This piece drives a hand gear puller: it pushes on the end of a shaft while the frame climbs its thread.

The frame is 13.5 mm tall and tapped M10 x 1.5, 6H, right through. The screw goes in from above, leading with the end that pushes. Measured from the frame's underside, that end must travel from 19 to 70 mm below. It sits in 60 degree centre holes to DIN 332.

The user turns it with a 12 mm spanner. The jaws rise 14 mm above the frame's top, and the spanner must swing over them at full travel. Load is 9.8 kN of thrust with 11 N m of torque, oiled. The packed tool stands in a carton 120 mm high. Make 50,000 a year.

The travel sets the length. At full stroke 70 mm hangs below the frame and 13.5 mm lies inside it, 83.5 mm in all, so the thread runs to 84.5 mm from the point. A 4 mm neck follows, because a rolled thread has to stop short of the head.

The hexagon is 15.5 mm tall, which brings the screw to 104 mm. Its top then stands 20.5 mm above the frame, 6.5 mm over the jaws.

The nose is 7.3 mm across, so it passes the 8.4 mm bore of the tapped thread. It is the smallest plain section, at 9,800 / 41.9 = 234 MPa. A 60 degree cone forms the point.

The piece is C45, cold headed, with the hexagon trimmed and the thread rolled. Only the nose and point are turned, then it is hardened and tempered. A 0.5 mm radius eases the corner under the head.

The model, in CadQuery:

```python
"""Forcing screw; its origin is the tip of the point, not the frame's underside, and z runs up to the head."""

from math import cos, radians, tan
import cadquery as cq

THREAD_D = 10
SCREW_LENGTH = 104
HEAD_AF, HEAD_D, HEAD_HEIGHT, HEAD_EDGE = 12, 13.4, 15.5, 1.2  # for a 12 mm spanner, ISO 691
NECK_FILLET = 0.5
NOSE_D, NOSE_LENGTH = 7.3, 12.5
POINT_ANGLE, POINT_D = 60, 0.6  # for a DIN 332 centre hole
HEAD_Z = SCREW_LENGTH - HEAD_HEIGHT
POINT_LENGTH = (NOSE_D - POINT_D) / 2 / tan(radians(POINT_ANGLE / 2))
LEAD_IN = (THREAD_D - NOSE_D) / 2

screw = (
    cq.Workplane("XZ")
    .moveTo(0, 0)
    .lineTo(POINT_D / 2, 0)
    .lineTo(NOSE_D / 2, POINT_LENGTH)
    .lineTo(NOSE_D / 2, NOSE_LENGTH)
    .lineTo(THREAD_D / 2, NOSE_LENGTH + LEAD_IN)
    .lineTo(THREAD_D / 2, HEAD_Z - NECK_FILLET)
    .tangentArcPoint((NECK_FILLET, NECK_FILLET))
    .lineTo(HEAD_D / 2, HEAD_Z)
    .lineTo(HEAD_D / 2, SCREW_LENGTH - HEAD_EDGE)
    .tangentArcPoint((-HEAD_EDGE, HEAD_EDGE))
    .lineTo(0, SCREW_LENGTH)
    .close()
    .revolve(360, (0, 0, 0), (0, 1, 0))
)
hexagon = cq.Workplane("XY").polygon(6, HEAD_AF / cos(radians(30))).extrude(SCREW_LENGTH)

result = screw.intersect(hexagon)
```
